Six posts join a chiller's deck to its top rails and hold skins, stays and an electrical shelf. One pattern must serve every place, left and right: 2,400 a year.

Datum: middle of the foot, on the outer face.

- Deck: two M6 screws, 20 apart, 15 in. Rails, at height 898.8: two M5, likewise placed.
- Side faces, 50 apart, take screws 15 in. M4 at heights 25, 165, 245, 265, 358, 378, 445, 515, 547, 725, 870; M5 at 579 (shelf) and 837 (cross rail).
- Front panels: M4 into the outer face, 13 forward of the middle, at 80, 485, 625, 855.
- Side panels' hooks, 1.21 thick, enter forward through the rear side face, 10 to 19 in, at 50 and 790.
- Depth up to 27, beside insulation.
- Load: electrics, estimated at 13 kg on four posts, 32 N each, plus knocks from the swaying compressor.
- Indoor air, 50 % humidity.

The standing load is small; what shapes this post is the number of things screwed to it, and the wish for one pattern. It is a channel of 2.28 galvanised sheet, 50 x 26, laser-cut and folded. The zinc saves a coat of paint indoors.

- Both ends are folded in as tabs with the deck's and rails' holes, so nothing is welded on.
- On the right side the post is turned half round. Each side hole and hook slot therefore passes both flanges, and the front panels' holes come in pairs at ±13. Spare holes cost less than further patterns at 2,400 a year.
- The side and front holes are 5.4 and 6.4, for pressed-in M4 and M5 nuts. Threads cut in 2.28 sheet would give M5 less than three turns.
- The channel opens inward, so nuts and screws can be reached.
- Hook slots are 10.2 x 3.1. The hook rests on the lower edge and has 1.9 above it to find its way in.

The model, in CadQuery:

```python
"""Post."""

import cadquery as cq

SIDES = (-1, 1)  # the two signs of a pair, along x or z
T_SKIN = 1.21
T_FRAME = 2.28
CLEAR = {3: 3.4, 4: 4.5, 5: 5.5, 6: 6.6, 8: 9}
CLINCH_HOLE = {3: 4.2, 4: 5.4, 5: 6.4}  # for self-clinching nuts
HEIGHT = 1075
DECK_Z = 135
POST_W, POST_D, RAIL_H = 50, 26, 40
POST_X = 507
RAIL_Z = HEIGHT - T_SKIN - RAIL_H
TIE_IN, TAB_PITCH = 15, 20  # screws stand this far in from the frame's side, and this far apart in a post's tab
SHELF_SCREW_Z = 714
CROSS_Z = 972
WALL_SCREW_Z, SIDE_SCREW_Z, HOOK_Z = (300, 860), (160, 580, 1005), (185, 925)
FRONT_SCREW_X, LOWER_SCREW_Z, UPPER_SCREW_Z = 520, (215, 620), (760, 990)
HOOK_IN = (10, 19)
GAUGE_SCREW_Z = (650, 682)
STAY_SCREW_Z, STUD_SCREW_Z = (tuple(z + s * TAB_PITCH / 2 for s in SIDES) for z in (503, 390))


def channel(plane, lo, hi, t, depth):
    """Outline of a bent channel: its web on y = 0, its flanges at lo and hi."""
    return (
        cq.Workplane(plane)
        .moveTo(lo, depth)
        .lineTo(lo, 2 * t)
        .tangentArcPoint((2 * t, -2 * t))
        .lineTo(hi - 2 * t, 0)
        .tangentArcPoint((2 * t, 2 * t))
        .lineTo(hi, depth)
        .lineTo(hi - t, depth)
        .lineTo(hi - t, 2 * t)
        .tangentArcPoint((-t, -t))
        .lineTo(lo + 2 * t, t)
        .tangentArcPoint((-t, t))
        .lineTo(lo + t, depth)
        .close()
    )


def make_post():
    """One channel serves all six places; its web lies on y = 0, its foot on z = 0."""
    height, edge, t = RAIL_Z - DECK_Z, POST_W / 2, T_FRAME

    # Sheet with four flanges; corners close to 0.2 over a relief
    sides = channel("XY", -edge, edge, t, POST_D).extrude(height - 4 * t).translate((0, 0, 2 * t))
    ends = channel("ZY", 0, height, t, POST_D).extrude(edge - 2 * t, both=True)
    post = sides.union(ends)
    leg_y, leg_d = (2 * t + POST_D) / 2, POST_D - 2 * t
    gap = t + 0.2
    for s in SIDES:
        post = post.union(
            cq.Workplane("XY")
            .box(t, leg_d, height - 2 * gap)
            .translate((s * (edge - t / 2), leg_y, height / 2))
        )
    for z in (t / 2, height - t / 2):
        post = post.union(cq.Workplane("XY").box(POST_W - 2 * gap, leg_d, t).translate((0, leg_y, z)))

    # Tie screws in the foot and the head
    for m, z in ((6, 0), (5, height - t)):
        post = post.cut(
            cq.Workplane("XY", origin=(0, 0, z))
            .pushPoints([(s * TAB_PITCH / 2, TIE_IN) for s in SIDES])
            .circle(CLEAR[m] / 2)
            .extrude(t)
        )

    # Clinch nuts through both side flanges
    for m, zs in (
        (4, WALL_SCREW_Z + SIDE_SCREW_Z + GAUGE_SCREW_Z + STAY_SCREW_Z + STUD_SCREW_Z),
        (5, (SHELF_SCREW_Z, CROSS_Z)),
    ):
        post = post.cut(
            cq.Workplane("YZ")
            .pushPoints([(TIE_IN, z - DECK_Z) for z in zs])
            .circle(CLINCH_HOLE[m] / 2)
            .extrude(edge, both=True)
        )

    # Clinch nuts in the web
    post = post.cut(
        cq.Workplane("XZ")
        .pushPoints([(s * (FRONT_SCREW_X - POST_X), z - DECK_Z) for s in SIDES for z in LOWER_SCREW_Z + UPPER_SCREW_Z])
        .circle(CLINCH_HOLE[4] / 2)
        .extrude(-t)
    )

    # Hook slots through both side flanges
    y0, y1 = HOOK_IN[0] - 0.2, HOOK_IN[1] + 1
    below, above = T_SKIN / 2, 2.5
    return post.cut(
        cq.Workplane("YZ")
        .pushPoints([((y0 + y1) / 2, z - DECK_Z + (above - below) / 2) for z in HOOK_Z])
        .rect(y1 - y0, above + below)
        .extrude(edge, both=True)
    )


result = make_post()
```
